We need a lead-in for the pull line of a robot's foot, six a year. The line is braided, 0.6 mm thick, and comes down at a slant from a lever. It then runs straight down a 2.6 mm passage through a printed plastic lid.

The seat is a round hole in the lid's flat top, 5.3 mm across and 5.4 mm deep, in line with the passage. Above it the line leans 32° from the hole's axis when it pulls hardest, with 42 N, and about 45° at 28 N. When slack it leans up to 52°. It runs back and forth by 40 mm with every foot movement, often with dust on it. It must neither saw into the plastic nor fray.

The line rubs hardest at the mouth, so that gets the hard, smooth surface. Brass C360 turns cleanly, and the part is a simple job from the bar.

The mouth is rounded to 2 mm. The line's centre then bends at 2.3 mm, or 3.8 times its thickness, which is tight but free of edges. The rounding runs through a full quarter circle, so any lean up to 52° stays on it. It widens the 2 mm bore to 6 mm at the top, so the head is 8 mm across and 3 mm high.

The line lies along the bore's wall and runs past the bore's lower edge at every stroke. It could fray on a sharp edge there, so this one has a 0.3 mm chamfer, which must be free of burrs.

At full pull the line pushes sideways with 42 × sin 32° = 22 N. The shank, 5 mm across and 5 mm long, spreads this over the plastic at about 0.9 MPa on average. The same pull presses the head down with 42 × (1 − cos 32°) = 6 N, so glue only has to keep the guide in place when the line is slack.

The part in CadQuery (millimetres):

```python
"""Line guide."""

import cadquery as cq

GUIDE_D, GUIDE_FLANGE, GUIDE_HEAD, GUIDE_SHANK, GUIDE_BORE = 5, 8, 3, 5, 2
LINE_BEND, GUIDE_EDGE = 2, 0.3  # LINE_BEND is the radius that the line bends over in the guide's mouth

guide = (
    cq.Workplane("XY")
    .circle(GUIDE_FLANGE / 2)
    .extrude(GUIDE_HEAD)
    .faces("<Z")
    .workplane()
    .circle(GUIDE_D / 2)
    .extrude(GUIDE_SHANK)
    .faces("<Z or >Z")
    .edges()
    .chamfer(GUIDE_EDGE)
    .faces(">Z")
    .workplane()
    .hole(GUIDE_BORE)
)
# The line runs over this radius at every stroke
guide = guide.faces(">Z").edges(cq.selectors.RadiusNthSelector(0)).fillet(LINE_BEND)
# It also runs past the bore's lower edge, which must be free of burrs
guide = guide.faces("<Z").edges(cq.selectors.RadiusNthSelector(0)).chamfer(GUIDE_EDGE)

result = guide
```
